The front of a 600 mm wide dry cabinet ends above its top door in a box 60 mm high, which houses the controller and holds the door's upper hinge bush. Its open rear is closed by a lintel and the roof's front edge, 25 mm behind the front face; the bush, 11.6 mm in diameter with a 7.9 mm spigot, enters from inside through the lower side, 8.2 mm from the cabinet's right side and 7.2 mm behind the face, and takes 34 N sideways from the open door. The controller's 200 × 44 mm plate lies on the front, centred 148 mm right of the centre line and at mid-height, with a 172 × 34 mm board behind it and M3 studs 94 mm to either side and 8 mm below its centre; make 500 a year.

The header is a five-sided box with its open side to the rear, where the lintel and roof close it. It is folded from laser-cut 1.2 mm DC01 and powder coated after welding. The 25 mm walls set the front face at the right distance and have no lips, so the space for board and cables stays open.

The front has a 175 × 37 mm window, 1.5 mm larger than the board on every side. The controller's plate covers its edge by 12.5 mm at the ends and 3.5 mm above and below. Two 3.6 mm holes take the M3 studs, with 4.7 mm of sheet left between hole and window.

An 8 mm hole in the lower wall locates the bush by its spigot. Its edge is only 3.2 mm behind the front face, so close to the bend that folding would distort it. It is therefore drilled afterwards.

The part in CadQuery (millimetres):

```python
"""Header; from the centre of its front face x runs right, y down and z into the cabinet."""

import cadquery as cq

BOTH = (-1, 1)
WIDTH = 600
SKIN = 1.2
HEADER_H = 60
TRIM = 25
DOOR_W = 598
HINGE_Y = 7.2
HINGE_X = DOOR_W / 2 - HINGE_Y
SPIGOT_HOLE = 8
FASCIA_X = 148
BOARD_W = 172
BOARD_H = 34
PLATE_STUDS = [(s * 94, 8) for s in BOTH]


def channel(w, depth, t, length):
    """U section along X, with an inside bend radius of one thickness."""
    centered = (True, True, False)
    outer = cq.Workplane("XY").box(length, w, depth, centered=centered)
    outer = outer.faces("<Z").edges("|X").fillet(2 * t)
    inner = cq.Workplane("XY", origin=(0, 0, t)).box(length + 2, w - 2 * t, depth, centered=centered)
    inner = inner.faces("<Z").edges("|X").fillet(t)
    return outer.cut(inner)


def pan(w, h, depth, t):
    """Tray on z = 0 with four walls and relieved corners."""
    relief = 5 * t

    def walls(span, length):
        ends = (
            cq.Workplane("XY")
            .pushPoints([(s * length / 2, 0) for s in BOTH])
            .box(relief, span, relief)
        )
        return channel(span, depth, t, length - 2 * t - 0.4).cut(ends)

    return walls(h, w).union(walls(w, h).rotate((0, 0, 0), (0, 0, 1), 90))


# Face bar, with a seat for a hinge bush in its lower wall
hinge_seat = (
    cq.Workplane("XZ", origin=(HINGE_X, HEADER_H / 2 + SKIN, HINGE_Y))
    .circle(SPIGOT_HOLE / 2)
    .extrude(2 * SKIN)
)

fascia = cq.Workplane("XY", origin=(FASCIA_X, 0, 0))
window = fascia.rect(BOARD_W + 3, BOARD_H + 3).extrude(SKIN).edges("|Z").fillet(1)
studs = fascia.pushPoints(PLATE_STUDS).circle(1.8).extrude(SKIN)

result = pan(WIDTH, HEADER_H, TRIM, SKIN).cut(hinge_seat).cut(window).cut(studs)
```
